A gasket seals the plastic encoder cover of a servo motor against its cast housing, to IP55. Datum: motor axis, y up.
- Both parts share one outline: 77 mm across the flats, each flat 49 mm wide, the corners fluted back to a 76.8 mm circle.
- Four M3 screws at x 20.5, y 34.5 and quarter turns. Round each, a 6.4 mm foot on the cover touches the housing and sets a 1.5 mm gap.
- Four bolt pockets in the housing, 8.2 mm wide and open to the outside, at x −18.5, y 34.4 and quarter turns. Beside them the cover presses only between 33.4 and 34.8 mm from the axis.
- At the top, centred on x 0, the cover's rim has a notch for the encoder lead, 9.6 mm wide and open to the gasket. The lead's rubber boot fills it, with a flat foot level with the rim.
- Encoder parts inside reach 32.9 mm from the axis.
- Oil mist, 0 to 80 °C.
- 30,000 a year; tooling should be cheap.

Flat NBR sheet resists the oil mist, and a steel-rule die cuts it for little tooling money. The feet fix the gap at 1.5 mm, so 2 mm sheet is squeezed by a quarter under the cover's rim, whatever the screw torque. Under the lead's boot it is squeezed less, because the boot gives too.

The bore is the tight dimension. It has to clear encoder parts at 32.9 mm and still lie under the cover's wall from 33.4 mm. I make it 66.5 mm in diameter, 33.25 in radius.

At the screws I leave the corners out altogether, with a 3.5 mm radius round each screw, instead of punching holes. The feet then pass beside the rubber, and there is no thin sliver outside the hole to tear. The narrowest strip left is 3.4 mm, enough to handle and to cut cleanly.

Beside the bolt pockets only 1.4 mm of wall presses the rubber. Under the lead's boot, the 4 to 9 mm of rubber round the lead shares the squeeze with the 2 mm sheet, which leaves the sheet well below a quarter. Those are the places to watch in the water test.

The part in CadQuery (millimetres):

```python
"""Gasket."""

import cadquery as cq

BODY, FLAT, BARREL_D, FLUTE_R, EDGE_R = 77, 49, 76.8, 3.5, 2.5
COVER_SCREW_XY = (20.5, 34.5)
COVER_RECESS_R = 3.5
GASKET_T = 2
GASKET_BORE = 66.5


def body_outline(height):
    """The square section, fluted at the corners for the mounting bolts."""
    return (
        cq.Workplane("XY")
        .rect(BODY, FLAT)
        .extrude(height)
        .union(cq.Workplane("XY").rect(FLAT, BODY).extrude(height))
        .union(cq.Workplane("XY").circle(BARREL_D / 2).extrude(height))
        .edges("|Z")
        .sort(lambda e: e.Center().Length)[:8]
        .fillet(FLUTE_R)
        .edges("|Z")
        .sort(lambda e: e.Center().Length)[-8:]
        .fillet(EDGE_R)
    )


def screw_corners(radius, height):
    """The four corners that hold the cover's screws, out to a radius round each screw."""
    x, y = (c + radius for c in COVER_SCREW_XY)
    return (
        cq.Workplane("XY")
        .pushPoints([(x, y), (-y, x), (-x, -y), (y, -x)])
        .rect(4 * radius, 4 * radius)
        .extrude(height)
        .edges("|Z")
        .fillet(radius)
    )


gasket = (
    body_outline(GASKET_T)
    .cut(screw_corners(COVER_RECESS_R, GASKET_T))
    .cut(cq.Workplane("XY").circle(GASKET_BORE / 2).extrude(GASKET_T))
)

result = gasket
```
